Soft blades on a robot vacuum's main brush wipe fine dust off hard floors. Each brush carries two, on opposite sides. Datum: the brush's axis, z from one end of its core, mm.
- Core Ø22, 150 long. Each blade is glued into a groove 3.7 wide and 1.5 deep that runs from z0.95 to z149.05 in a V: 6.5 to one side at both ends, 6.5 to the other at z75.
- End caps cover the core's first and last 2.8 with skirts of Ø22.1 inside.
- The floor is 19.5 from the axis, and the housing's wall 21.
- Two guard bars, 2.4 wide, cross at z41.5 and z114.5, 13.2 from the axis.
- 1,300 rpm; hair, grit, damp.
- The blade should bend on the floor without braking the brush.
- 200,000 a year.

The blade must yield at every turn, so it is moulded in TPE. It has a broad foot for the groove and a thin fin for the floor.

The foot is 3.6 mm wide and fills the groove up to the core's surface; the groove takes the side load. Its straight sides don't grip the foot, so glue holds the blade down along its whole length. The fin is 1.5 mm thick and reaches a radius of 20 mm. It overlaps the floor by 0.5 mm, enough to wipe, and clears the housing by 1 mm. With 9 mm of free height it bends easily. Because it follows the V, it meets the floor bit by bit and never along its whole length at once.

Two notches, 4.8 mm wide at their foot, let the guard bars pass. They start at a radius of 12.8 mm, 0.4 mm inside the bars. At both ends the fin is cut down to the core's surface for 2.1 mm, up to 3.1 mm from the core's end, so the caps' skirts slide over the foot and hold its ends down too.

The part in FreeCAD (millimetres):

```python
"""Roller blade."""

import FreeCAD as App
import Part
from FreeCAD import Vector

ROLLER_Z = 19.5
ROLLER_Y = -70.5
CORE_D = 22
CORE_LONG = 150
GROOVE = 1.5
CAP_SKIRT = 2.8
BLADE_BITE = 0.5
BARS_Y = (44, -29)


def polygon(*corners):
    """A face in the XZ plane through corners (x, z)."""
    points = [Vector(x, 0, z) for x, z in corners]
    return Part.Face(Part.makePolygon(points + points[:1]))


def turned(*profile):
    """The section through corners (r, z), revolved about the Z axis."""
    return polygon(*profile).revolve(Vector(0, 0, 0), Vector(0, 0, 1), 360)


CHEVRON = 6.5
BLADE_FOOT = 3.6
GROOVE_R = CORE_D / 2 - GROOVE


def chevron(wide, r0, r1, end=1):
    """A row that stands out along y and runs in a V along the roller, between two radii."""
    half, z0, z1, foot = wide / 2, end, CORE_LONG - end, -CHEVRON
    plan = polygon((foot - half, z0), (foot + half, z0), (CHEVRON + half, CORE_LONG / 2),
                   (foot + half, z1), (foot - half, z1), (CHEVRON - half, CORE_LONG / 2))
    ring = Part.makeCylinder(r1, CORE_LONG).cut(Part.makeCylinder(r0, CORE_LONG))
    return plan.extrude(Vector(0, r1 + 5, 0)).common(ring)


def row_gaps():
    """Where the rows pass the guard's bars and the caps' skirts."""
    bars = [turned((12.8, y - ROLLER_Y - 2.4), (22, y - ROLLER_Y - 2.6),
                   (22, y - ROLLER_Y + 2.6), (12.8, y - ROLLER_Y + 2.4)) for y in BARS_Y]
    ends = [(0, CAP_SKIRT + 0.3, CAP_SKIRT + 0.5),
            (CORE_LONG, CORE_LONG - CAP_SKIRT - 0.3, CORE_LONG - CAP_SKIRT - 0.5)]
    return bars + [turned((CORE_D / 2, end), (22, end), (22, high), (CORE_D / 2, low)) for end, low, high in ends]


part = chevron(1.5, CORE_D / 2 - 1, ROLLER_Z + BLADE_BITE)
for gap in row_gaps():
    part = part.cut(gap)
part = part.fuse(chevron(BLADE_FOOT, GROOVE_R, CORE_D / 2)).removeSplitter()

result = part
Part.show(result)
```
